The shoulder of a plucking arm turns in a fixed plate 10 mm thick. You design the driven pulley on one side; a coupler on the other side carries the arm. Datum: the joint's axis on the plate's coupler side, z toward the pulley.

- A radial bearing of 35 mm bore sits at z = 2 to 9.
- A thrust bearing, 40 × 60 × 13, lies from z = 9 to 22. A second one like it lies on the plate's other side, from z = 1 down to -12, and bears on the coupler.
- The belt has 3 mm pitch, is 9 mm wide and runs at z = 21.5. An 18-tooth pulley drives it, and the stage must give 4.44:1.
- The coupler takes four M4 bolts at radius 11, on the x and y axes, and two 4 mm spring pins at radius 10.5, at 45° and 225°. Its socket ends at z = -3.4.

Peak torque is 6.2 N m. The outstretched arm adds about 10 N m of tilting. Quantity: five a year.

The ratio gives 18 × 4.44 = 80 teeth, a pitch radius of 38.2 mm. The belt runs level with the thrust bearing, so the pulley is a cup: its toothed rim surrounds the 60 mm bearing with 0.4 mm to spare all round. About 6 mm of plastic remains under the teeth.

From the cup's 6.5 mm web a stepped spindle goes down, 40 mm through the thrust bearing and 35 mm through the radial one. It ends at z = -2.5, short of the socket's floor. The four bolts therefore squeeze the bearings, not the spindle, and take up the play that tilting would show.

Torque goes through the pins: 6.2/(2 × 0.0105) = 295 N each. Over 12.5 mm of a 4 mm hole that is 6 MPa. PETG bears this, and a print gives teeth, cup and spindle in one piece. It stands web down, so the teeth and both bearing seats come out round.

The model, in FreeCAD:

```python
"""Shoulder pulley."""

import math
import FreeCAD as App
import Part
from FreeCAD import Vector

LEAD_IN, PRESS = 0.5, 0.06
CLEAR = {2.2: 2.6, 2.9: 3.4, 3: 3.4, 4: 4.5, 5: 5.5, 8: 8.4}
JOINT_PLATE = 10
WASHER_RECESS = 1
PULLEY_WEB = 6.5
JOINT_BORE = 12
JOINT_BOLT_R = 11
JOINT_PIN, JOINT_PIN_R, JOINT_PIN_TOP = (4, 24), 10.5, 10
SHOULDER = {"radial": (35, 47), "thrust": (40, 60, 13), "ball": 7.144, "teeth": 80, "coupler": 22, "r": 42, "nut": 15}
GT3 = {"name": "3GT", "pitch": 3, "width": 9, "land": 0.381, "back": 0.889, "face": 10, "grams": 0.066}  # onto the joints: it bears 180 N
LOW_BELT = 21.5
MIDDLE = [(0, 0)]


def polar(r, angle):
    return r * math.cos(math.radians(angle)), r * math.sin(math.radians(angle))


def ring_of(r, count, start=0):
    return [polar(r, start + 360 * k / count) for k in range(count)]


def boss(d, lo, hi, spot=(0, 0)):
    return Part.makeCylinder(d / 2, hi - lo, Vector(*spot, lo))


def holes(d, lo, hi, spots=MIDDLE):
    return [boss(d, lo, hi, spot) for spot in spots]


def pad(corners, lo, hi):
    """Extrudes a list of corners along z."""
    points = [Vector(x, y, lo) for x, y in corners]
    return Part.Face(Part.makePolygon(points + points[:1])).extrude(Vector(0, 0, hi - lo))


def turned(profile):
    """Revolves corners (radius, z) about z."""
    points = [Vector(r, 0, z) for r, z in profile]
    return Part.Face(Part.makePolygon(points + points[:1])).revolve(Vector(0, 0, 0), Vector(0, 0, 1), 360)


def seat(d, mouth, floor):
    """A bore along z with a lead-in at its mouth."""
    return turned([(0, mouth), (d / 2 + LEAD_IN, mouth), (d / 2, mouth + math.copysign(LEAD_IN, floor - mouth)), (d / 2, floor), (0, floor)])


def pitch_r(kind, teeth):
    return teeth * kind["pitch"] / (2 * math.pi)


def pulley_outline(kind, teeth):
    """The grooves, the first on +x; their sizes go by the pitch."""
    r, pitch = pitch_r(kind, teeth), kind["pitch"]
    return [polar(r - kind["land"] - deep * pitch, 360 * (k + along) / teeth) for k in range(teeth) for along, deep in ((-0.325, 0), (-0.21, 0.39), (0.21, 0.39), (0.325, 0))]


LOW_FACE = (LOW_BELT - GT3["face"] / 2, LOW_BELT + GT3["face"] / 2)


def thrust_faces(joint):
    """Where the two thrust bearings bear on the coupler and on the pulley."""
    return WASHER_RECESS - joint["thrust"][2], JOINT_PLATE - WASHER_RECESS + joint["thrust"][2]


JOINT_PINS = ring_of(JOINT_PIN_R, 2, 45)  # spring pins: they carry the torque from the spindle to the coupler
joint = SHOULDER

r, (bore, outside, _), web = pitch_r(GT3, joint["teeth"]), joint["thrust"], thrust_faces(joint)[1]
(lo, hi), top = LOW_FACE, web + PULLEY_WEB
spindle, spigot = (joint["radial"][0] + PRESS) / 2, (bore + PRESS) / 2

pulley = turned([(0, lo - 2), (r + 1.4, lo - 2), (r + 1.4, lo - 1.6), (r - GT3["land"], lo), (0, lo)])
pulley = pulley.fuse(pad(pulley_outline(GT3, joint["teeth"]), lo, hi))
pulley = pulley.fuse(boss(2 * r + 2.4, hi, top)).removeSplitter()
pulley = pulley.cut(holes(outside + 0.8, 0, web))
step = JOINT_PLATE - WASHER_RECESS
hub = turned([(0, -2.5), (spindle - LEAD_IN, -2.5), (spindle, LEAD_IN - 2.5), (spindle, step), (spindle + 1.8, step), (spigot, step + 4), (spigot, web), (0, web)])
pulley = pulley.fuse(hub).removeSplitter()
pulley = pulley.cut(seat(JOINT_BORE, top, -3))
pulley = pulley.cut(holes(CLEAR[4], -3, top, ring_of(JOINT_BOLT_R, 4)))
pulley = pulley.cut(holes(JOINT_PIN[0], -3, top, JOINT_PINS))
pulley = pulley.cut(holes(CLEAR[4], JOINT_PIN_TOP, top, JOINT_PINS))

result = pulley.removeSplitter()
Part.show(result)
```
